Please design the cover that closes the top of a small industrial camera. It drops into a rebate 0.9 mm deep, which follows the 160 × 52 mm body outline 0.7 mm inside its edge. That outline has its corners clipped by bulging 16 mm arcs: 4.5 mm along by 5 across at the nose (+x), 6 by 8.5 at the tail.

From the body's centre, M2.5 threads lie at (−76.8, ±17), (−14.5, ±22.8), (42, ±20.2) and (76.8, ±20.2). The button heads are 4.7 mm wide. The cover must also squeeze two foam strips, 32 × 1.8 mm, by 0.5 mm; they lie at x 59.5, y ±23.3. It is wiped with alcohol, and opened only at the bench. Above the rebate's floor there is 3 mm of room. Yearly need: 1,500.

This is a flat cover with little load: eight screws and two soft strips. Sheet is enough, so I laser cut it from 1 mm 5052 aluminium and anodise it green, which stands up to wiping. In a 0.9 mm rebate it ends 0.1 mm proud.

The outline is the rebate's, drawn in by 0.25 mm all round, so that it drops in without fitting; the corners are rounded to 3.5 mm. The holes are 2.9 mm for M2.5 screws, which lets all eight start in spite of small errors in the casting's threads.

Six of those threads lie close to the rim and leave less than 1 mm of sheet outside the holes. I accept that because the lid carries almost no side load. A 0.2 mm chamfer, milled round the upper edge, takes off the sharp corner where hands and cloths pass.

CAD program (CadQuery, mm):

```python
"""Lid."""

import cadquery as cq

LENGTH = 160
WIDTH = 52
NOSE_CORNER, TAIL_CORNER, CORNER_R = (4.5, 5), (6, 8.5), 16
RIM = 0.7
LID_T = 1
LID_PLAY = 0.25
LID_R = 3.5
LID_HOLE = 2.9
LID_BREAK = 0.2
LID_SCREWS = [(x, s * y) for x, y in ((-76.8, 17), (-14.5, 22.8), (42, 20.2), (76.8, 20.2)) for s in (-1, 1)]


def plan():
    """The housing's outline, with its four clipped corners."""
    x, y = LENGTH / 2, WIDTH / 2
    return (
        cq.Workplane("XY")
        .moveTo(x, NOSE_CORNER[1] - y)
        .lineTo(x, y - NOSE_CORNER[1])
        .radiusArc((x - NOSE_CORNER[0], y), -CORNER_R)
        .lineTo(TAIL_CORNER[0] - x, y)
        .radiusArc((-x, y - TAIL_CORNER[1]), -CORNER_R)
        .lineTo(-x, TAIL_CORNER[1] - y)
        .radiusArc((TAIL_CORNER[0] - x, -y), -CORNER_R)
        .lineTo(x - NOSE_CORNER[0], -y)
        .radiusArc((x, NOSE_CORNER[1] - y), -CORNER_R)
        .close()
    )


result = (
    plan()
    .offset2D(-(RIM + LID_PLAY), "intersection")
    .extrude(LID_T)
    .edges("|Z")
    .fillet(LID_R)
    .faces(">Z")
    .edges()
    .chamfer(LID_BREAK)
    .faces(">Z")
    .workplane(origin=(0, 0, 0))
    .pushPoints(LID_SCREWS)
    .hole(LID_HOLE)
)
```
